This tier of a small servo carries the motor, potentiometer and gear axles between two covers. Datum: top face z 0, origin at the body's centre, mm.
- Covers, 20.5 x 8.6, meet it at z 0 and −8.35.
- Motor: 6 x 10, x −6.1, shoulder z −1.6, pilot 2.2 x 1.0.
- Potentiometer: 6.4, x 5.8, top z −2.85, flat 2.7 toward −x; shaft 1.1. A gear thrusts at z 1.13.
- Pressed pins: 0.6 at x −3.15, foot z −1.25; 1.0 at x 1.0, foot z −2.3, gear thrust at z 0.13. Tooth load at stall: up to 23 N.
- Screws, 1.0: (9.15, −3.2), (−9.15, 3.2). Cover pegs, up to 1.1 x 1.3: the other corners.
- Board: top z −9.7, edge notches 1.2 at (−0.05, ±3.25).
- Lead: three 0.8 cores on z −12.1, in a 2.9 notch at the +x end; grip them.
- See-through blue; 300,000 a year.

One moulding has to hold four parallel axes, so every seat is formed by the same tool. It is injection moulded in a clear amorphous nylon (listed as PA6) and parted at the lower rim, with 0.6 degrees of draft outside.

The deck is 0.8 mm thick, and 1.6 over the motor, where the small pin's foot needs the depth. The larger pin gets a boss below the deck. Both pins are pressed 0.01 mm tight.

A 2.21 mm bore centres the motor's pilot, and three ribs crush 0.03 mm on its can, so it needs no glue. The potentiometer's pocket leaves a glue gap of up to 0.1 mm, so the body centres on its own shaft.

Four corner channels, tapering from 1.25 to 1.10 mm, take screws and pegs alike. Two posts seat the board and key into its notches. A tongue reaches down to z −11.45, leaving 0.65 mm for the 0.8 mm cores.

The model, in FreeCAD:

```python
"""Middle case."""

import math
import FreeCAD as App
import Part
from FreeCAD import Vector

LENGTH, WIDTH = 20.5, 8.6
BOTTOM_H = 4.9
MIDDLE_H = 8.35
DECK_Z = BOTTOM_H + MIDDLE_H  # upper seam: the origin of middle case and top cover
WALL = 0.75
DECK = 0.8
COVER_DRAFT, MIDDLE_DRAFT, BOTTOM_DRAFT = 0.5, 0.6, 1
CORNER_R, EDGE_R, POST_BLEND, LEAD_IN = 0.25, 0.2, 0.7, 0.15
POST_X, POST_Y, CHANNEL_POST_R = 9.15, 3.2, 1.2
SCREWS = [(POST_X, -POST_Y), (-POST_X, POST_Y)]
PEGS = [(POST_X, POST_Y), (-POST_X, -POST_Y)]
CHANNEL_D = 1.25  # at the lower seam; the channels narrow upward
CHANNEL_TOP_D = CHANNEL_D - 2 * MIDDLE_H * math.tan(math.radians(COVER_DRAFT))
MESH_1_CENTRES = 2.95  # motor to gear 1
MESH_2_CENTRES = 4.15  # gear 1 to gear 2
MESH_5_CENTRES = 4.8  # gear 4 to the output
OUTPUT_X = 5.8
PIN_B_X = OUTPUT_X - MESH_5_CENTRES
PIN_A_X = PIN_B_X - MESH_2_CENTRES
MOTOR_X = PIN_A_X - MESH_1_CENTRES
BORE_PLAY = 0.02
PILOT_PLAY = 0.01
PIN_PRESS = 0.01
SEAT_PLAY = 0.05
RUNNING_GAP = 0.2
END_PLAY = 0.03  # at each of the three thrust faces of a stack
PAD_D = 1.9
PAD_H = 0.1
SHAFT_BOSS_D = 2.25
GEAR_2_WHEEL = 0.8
GEAR_2_Z = PAD_H + END_PLAY
GEAR_3_Z = GEAR_2_Z + GEAR_2_WHEEL + RUNNING_GAP
SHAFT_BOSS_H = GEAR_3_Z - END_PLAY
PIN_A_D = 0.6
PIN_A_Z = -1.25
PIN_B_D = 1.0
PIN_B_Z = -2.3
MOTOR_D = 6
MOTOR_Z = -1.6
BUSH_D = 2.2
CRUSH, CRUSH_RIB_R, CRUSH_RIB_L = 0.03, 0.3, 2.5  # three ribs grip the motor's can
POT_D = 6.4
POT_Z = -2.85
POT_FLAT = 2.7
POT_SHAFT_D = 1.1
CRADLE_Z, CRADLE_WALL, CRADLE_WRAP, SEAT_W, POCKET_PLAY = -5.85, 0.85, 0.4, 0.5, 0.2
PIN_BOSS_D, PIN_BOSS_Z = 2.4, PIN_B_Z - WALL
FOOT_H = 1.15
BOARD_Z, BOARD_T, BOARD_W = 2.75, 0.8, 6.5
NOTCH_X, BOARD_NOTCH_D, BOARD_POST_D = -5.85, 1.2, 1.7  # two posts of the middle case seat the board and key into its edges
BOARD_NOTCHES = [(NOTCH_X, side * BOARD_W / 2) for side in (-1, 1)]
CORE_D = 0.8
NOTCH_W = 2.9
PINCH = 0.15  # squeeze on the lead's insulation
UP, DOWN = Vector(0, 0, 1), Vector(0, 0, -1)


def polar(centre, r, angle):
    a = math.radians(angle)
    return centre + Vector(r * math.cos(a), r * math.sin(a), 0)


def four_corners(corner, z):
    """Closed wire from the arcs of the corner at +x +y, three points to an arc, mirrored to all four corners."""
    corners = []
    for sx, sy, step in ((1, 1, 1), (-1, 1, -1), (-1, -1, 1), (1, -1, -1)):
        corners.append([Vector(sx * p.x, sy * p.y, z) for p in corner[::step]])
    edges = []
    for points, following in zip(corners, corners[1:] + corners[:1]):
        for i in range(0, len(points) - 2, 2):
            edges.append(Part.Arc(points[i], points[i + 1], points[i + 2]).toShape())
        edges.append(Part.LineSegment(points[-1], following[0]).toShape())
    return Part.Wire(edges)


def case_outline(inset, z):
    r = CORNER_R - inset
    centre = Vector(LENGTH / 2 - CORNER_R, WIDTH / 2 - CORNER_R, 0)
    return four_corners([polar(centre, r, angle) for angle in (0, 45, 90)], z)


def room_outline(post_r, inset, z):
    """Inside of the case walls, running round the corner posts with blends."""
    post = Vector(POST_X, POST_Y, 0)
    reach = post_r + POST_BLEND
    turn = math.degrees(math.asin((POST_X + POST_BLEND - LENGTH / 2 + WALL) / reach))
    end_blend = polar(post, reach, 270 - turn)
    side_blend = polar(post, reach, 180 + turn)
    r = POST_BLEND - inset
    corner = [
        polar(end_blend, r, 0),
        polar(end_blend, r, (90 - turn) / 2),
        polar(post, post_r + inset, 270 - turn),
        polar(post, post_r + inset, 225),
        polar(post, post_r + inset, 180 + turn),
        polar(side_blend, r, (90 + turn) / 2),
        polar(side_blend, r, 90),
    ]
    return four_corners(corner, z)


def case_room(depth, angle, post_r):
    """Cutter for the inside of a case piece, from its rim at z = 0, leaving the four corner posts."""
    inset = depth * math.tan(math.radians(angle))
    room = Part.makeLoft([room_outline(post_r, 0, 0), room_outline(post_r, inset, depth)], True, True)
    return room.makeFillet(EDGE_R, [e for e in room.Edges if e.BoundBox.ZMin > depth - 0.001])


def tapered_bar(x, length, width, z, end, angle):
    """Rectangular bar centred on (x, 0), narrowing from z to its end."""
    wires = []
    for level in (z, end):
        inset = abs(level - z) * math.tan(math.radians(angle))
        a, b = length / 2 - inset, width / 2 - inset
        points = [Vector(x + i * a, j * b, level) for i, j in ((-1, -1), (1, -1), (1, 1), (-1, 1))]
        wires.append(Part.makePolygon(points + points[:1]))
    return Part.makeLoft(wires, True, True)


def tapered_segment(x, r, flat, side, z, end, angle):
    """Disc round (x, 0) with a flat, narrowing from z to its end; side is the direction in x away from the flat."""
    height = abs(end - z)
    inset = height * math.tan(math.radians(angle))
    disc = Part.makeCone(r, r - inset, height, Vector(x, 0, z), UP if end > z else DOWN)
    points = [
        Vector(x - side * flat, -WIDTH, z),
        Vector(x - side * (flat - inset), -WIDTH, end),
        Vector(x + side * 2 * r, -WIDTH, end),
        Vector(x + side * 2 * r, -WIDTH, z),
    ]
    keep = Part.Face(Part.makePolygon(points + points[:1])).extrude(Vector(0, 2 * WIDTH, 0))
    return disc.common(keep)


def eased_bore(d, depth, mouth, direction=UP, lead_in=LEAD_IN):
    """Cutter for a bore with a lead-in, from its mouth to its floor."""
    bore = Part.makeCylinder(d / 2, depth, mouth, direction)
    return bore.fuse(Part.makeCone(d / 2 + lead_in, d / 2, lead_in, mouth, direction))


def peg(d, length, base):
    """Peg that hangs from its base, with a chamfered tip."""
    stud = Part.makeCylinder(d / 2, length - LEAD_IN, base, DOWN)
    tip = base + DOWN * (length - LEAD_IN)
    return stud.fuse(Part.makeCone(d / 2, d / 2 - LEAD_IN, LEAD_IN, tip, DOWN))


def board_posts():
    """Two half-round posts on the middle case's side walls: the board lies against their ends, and their pegs stand in its notches."""
    seat = BOARD_Z + BOARD_T - DECK_Z
    top_r = BOARD_POST_D / 2 - (seat + DECK) * math.tan(math.radians(MIDDLE_DRAFT))
    posts = []
    for x, y in BOARD_NOTCHES:
        base = Vector(OUTPUT_X + x, y, seat)
        post = Part.makeCone(BOARD_POST_D / 2, top_r, -DECK - seat, base)
        post = post.fuse(peg(BOARD_NOTCH_D - SEAT_PLAY, BOARD_T - SEAT_PLAY, base))
        # under the rim they clear the bottom cover's walls
        wall_y = math.copysign(BOARD_W / 2 + SEAT_PLAY + WALL, y)
        corner = Vector(-LENGTH / 2, wall_y - WALL, -MIDDLE_H - BOTTOM_H)
        posts.append(post.cut(Part.makeBox(LENGTH, 2 * WALL, BOTTOM_H, corner)))
    return posts


rim = -MIDDLE_H
case_inset = MIDDLE_H * math.tan(math.radians(MIDDLE_DRAFT))
case = Part.makeLoft([case_outline(0, rim), case_outline(case_inset, 0)], True, True)
case = case.cut(case_room(MIDDLE_H - DECK, MIDDLE_DRAFT, CHANNEL_POST_R).translated(Vector(0, 0, rim)))

# cradles for motor and potentiometer: a curved partition, and a rib on the end wall
for x, d, side in ((MOTOR_X, MOTOR_D, 1), (OUTPUT_X, POT_D, -1)):
    case = case.fuse(tapered_segment(x, d / 2 + CRADLE_WALL, CRADLE_WRAP, side, -DECK, CRADLE_Z, MIDDLE_DRAFT))
    rib_x = math.copysign(LENGTH / 2 - WALL / 2 - WALL, x)
    case = case.fuse(tapered_bar(rib_x, 2 * WALL, CRADLE_WALL, -DECK, CRADLE_Z, MIDDLE_DRAFT))

# motor pocket: the bush centres the motor in the deck, the ribs grip its can
case = case.fuse(Part.makeCylinder(MOTOR_D / 2 + LEAD_IN, -MOTOR_Z - DECK, Vector(MOTOR_X, 0, MOTOR_Z)))
pocket_r = (MOTOR_D + POCKET_PLAY) / 2
pocket_h = MOTOR_Z - CRADLE_Z
pocket_top_r = pocket_r - pocket_h * math.tan(math.radians(COVER_DRAFT))
case = case.cut(Part.makeCone(pocket_r, pocket_top_r, pocket_h, Vector(MOTOR_X, 0, CRADLE_Z)))
case = case.cut(eased_bore(BUSH_D + PILOT_PLAY, -MOTOR_Z, Vector(MOTOR_X, 0, MOTOR_Z)))
for angle in (60, 180, 300):
    foot = polar(Vector(MOTOR_X, 0, MOTOR_Z - CRUSH_RIB_L), MOTOR_D / 2 - CRUSH + CRUSH_RIB_R, angle)
    rib = Part.makeCylinder(CRUSH_RIB_R, CRUSH_RIB_L, foot)
    rib = rib.fuse(Part.makeCone(CRUSH_RIB_R, CRUSH_RIB_R / 3, 2 * CRUSH_RIB_R, foot, DOWN))
    case = case.fuse(rib)

# potentiometer pocket, with a flat and a shoulder; the glue gap lets the body centre on its shaft
for less, end, angle in ((-POCKET_PLAY / 2, POT_Z, COVER_DRAFT), (SEAT_W, -DECK, BOTTOM_DRAFT)):
    case = case.cut(tapered_segment(OUTPUT_X, POT_D / 2 - less, POT_FLAT + SEAT_PLAY, 1, CRADLE_Z, end, angle))
for x, d in ((MOTOR_X, MOTOR_D), (OUTPUT_X, POT_D)):
    case = case.cut(Part.makeCone(d / 2 + LEAD_IN, d / 2 - SEAT_W, SEAT_W + LEAD_IN, Vector(x, 0, CRADLE_Z)))

# bearing for the potentiometer shaft, and seats for the pins
case = case.fuse(Part.makeCylinder(SHAFT_BOSS_D / 2, SHAFT_BOSS_H, Vector(OUTPUT_X, 0, 0)))
case = case.cut(eased_bore(POT_SHAFT_D + BORE_PLAY, DECK + SHAFT_BOSS_H, Vector(OUTPUT_X, 0, -DECK)))
case = case.fuse(Part.makeCone(PIN_BOSS_D / 2 - SEAT_PLAY, PIN_BOSS_D / 2, -PIN_BOSS_Z - DECK, Vector(PIN_B_X, 0, PIN_BOSS_Z)))
case = case.fuse(Part.makeCylinder(PAD_D / 2, PAD_H, Vector(PIN_B_X, 0, 0)))
for x, d, mouth, floor in ((PIN_A_X, PIN_A_D, 0, PIN_A_Z), (PIN_B_X, PIN_B_D, PAD_H, PIN_B_Z)):
    case = case.cut(eased_bore(d - PIN_PRESS, mouth - floor, Vector(x, 0, mouth), DOWN, d / 8))

# seat for the board
for post in board_posts():
    case = case.fuse(post)

# corner channels take the screws and the covers' pegs
for x, y in SCREWS + PEGS:
    case = case.cut(Part.makeCone(CHANNEL_D / 2, CHANNEL_TOP_D / 2, MIDDLE_H, Vector(x, y, rim)))

# tongue that closes the notch and pinches the lead
tongue_end = rim + FOOT_H + CORE_D - PINCH - BOTTOM_H
case = case.fuse(tapered_bar(LENGTH / 2 - WALL / 2, WALL, NOTCH_W - 2 * SEAT_PLAY, rim, tongue_end, BOTTOM_DRAFT))

result = case.removeSplitter()
Part.show(result)
```
